Inside the head of a serving robot, one part ties face display, head shells and neck together. Datum: the neck's axis, at the top of the spindle's flange.

- Spindle flange: 50 mm across, four M4 threads on a 41 mm circle at 45 degrees, 24 mm bore for the display's cable.
- Cable grommet: rubber, for a 24 mm hole, pressed into the part over that bore.
- Neck collar: hangs from two screw holes for 3.5 mm screws, 38 mm to each side.
- Display: VESA 75, M4. Its pads lie in an upright plane 81 mm ahead, centred 105 mm up; its cable socket is 20 mm below that centre.
- Front shell: four bosses with M4 threads in the same plane, 38 mm to each side, 84 above and below the display's centre.
- Rear shell: two rods with M4 threads start behind that plane, 26 mm to each side and 116 mm up.
- Load: a 55 N push on the display's centre.
- Yearly: 30.

Everything mounts in one level plane and one upright plane, so a single L of sheet does the job, with all holes cut before folding. I use 3 mm aluminium 5052-H32, which folds well, with a 4 mm inner radius.

The push bends the corner and the foot with 55 x 105 = 5,800 N mm. The flange holds only the middle of the foot, so I count no more than its 50 mm. Through the front pair of spindle screws, 41 mm of that is left, with a modulus of 62 mm³, so the stress is 94 MPa, half the sheet's yield of about 190.

The width of 100 mm leaves almost 10 mm of metal outside the outermost holes. The upright is 200 mm tall, enough for the upper shell bosses at 189. The foot runs 113 mm back from the upright's face and ends 32 mm behind the axis, beyond the spindle's flange.

A 24 mm hole in the foot continues the spindle's bore, and a 30 mm window in the upright lies over the display's socket, so the cable goes through without a detour.

The model, in build123d:

```python
"""Head bracket. Its origin is on the neck's axis, under the foot."""

from math import cos, radians, sin
from build123d import *

HEAD_Z = 1342
HEAD_FRONT = 100
FACE_Z = 1331
CLEAR = {3: 3.4, 4: 4.5, 5: 5.5, 6: 6.6, 8: 9, 10: 10.5}  # clearance holes by thread
THIN = 3
SHEET = 2  # default thickness and inner bend radius of a folded angle; this bracket gives its own


def pairs(*points):
    """Each point and its twin on the other side of the robot."""
    return [(side * x, *rest) for x, *rest in points for side in (1, -1)]


def circle_of(count, diameter, start=45):
    return [(diameter / 2 * cos(radians(start + 360 * k / count)), diameter / 2 * sin(radians(start + 360 * k / count))) for k in range(count)]


FACE_SOCKET = -20
SCREEN_DEPTH = 19
VESA = pairs((37.5, 37.5), (37.5, -37.5))
FACE_BOSSES = pairs((38, 84), (38, -84))
SPINDLE_Z1 = 1226
SPINDLE_BORE = 24
SPINDLE_SCREWS = circle_of(4, 41)
BRACKET_SIZE, BRACKET_Y, COLLAR_SCREWS = (100, 113, 200), SCREEN_DEPTH - HEAD_FRONT, pairs((38, 0))
HEAD_STAYS = pairs((26, HEAD_Z))
UP = (Align.CENTER, Align.CENTER, Align.MIN)


def holes(diameter, places, depth=None):
    with Locations(*places):
        Hole(diameter / 2, depth)


def facing(at, way):
    """The place of something whose z axis points that way."""
    return Plane(at, z_dir=way).location


def rods(diameter, length, places, way, mode=Mode.ADD):
    """Round bosses or bores that start at these places and run that way."""
    with Locations(*[facing(at, way) for at in places]):
        Cylinder(diameter / 2, length, align=UP, mode=mode)


def folded_angle(width, foot, height, thickness=SHEET, bend=SHEET):
    """An L of sheet: the outer corner is the x axis, the foot runs to -y and the upright to +z."""
    with BuildPart() as angle:
        with BuildSketch(Plane.YZ) as section:
            Polygon((0, 0), (0, height), (-thickness, height), (-thickness, thickness), (-foot, thickness), (-foot, 0), align=None)
            fillet(section.vertices().sort_by_distance((0, 0, 0))[0], bend + thickness)
            fillet(section.vertices().sort_by_distance((-thickness, thickness, 0))[0], bend)
        extrude(amount=width / 2, both=True)
    return angle.part


BRACKET_HOLES = [(x, FACE_Z + z - SPINDLE_Z1) for x, z in VESA + FACE_BOSSES] + [(x, z - SPINDLE_Z1) for x, z in HEAD_STAYS]
BRACKET_WINDOW, BRACKET_BORE, BRACKET_BEND = (30, FACE_Z + FACE_SOCKET - SPINDLE_Z1), SPINDLE_BORE, 4

with BuildPart() as bracket:
    with Locations(Location((0, BRACKET_Y, 0), (0, 0, 180))):
        add(folded_angle(*BRACKET_SIZE, THIN, BRACKET_BEND))
    holes(BRACKET_BORE, [(0, 0)], 10)
    holes(CLEAR[4], SPINDLE_SCREWS + COLLAR_SCREWS, 10)
    rods(CLEAR[4], THIN, [(x, BRACKET_Y, z) for x, z in BRACKET_HOLES], (0, 1, 0), Mode.SUBTRACT)
    rods(BRACKET_WINDOW[0], THIN, [(0, BRACKET_Y, BRACKET_WINDOW[1])], (0, 1, 0), Mode.SUBTRACT)

result = bracket.part
```
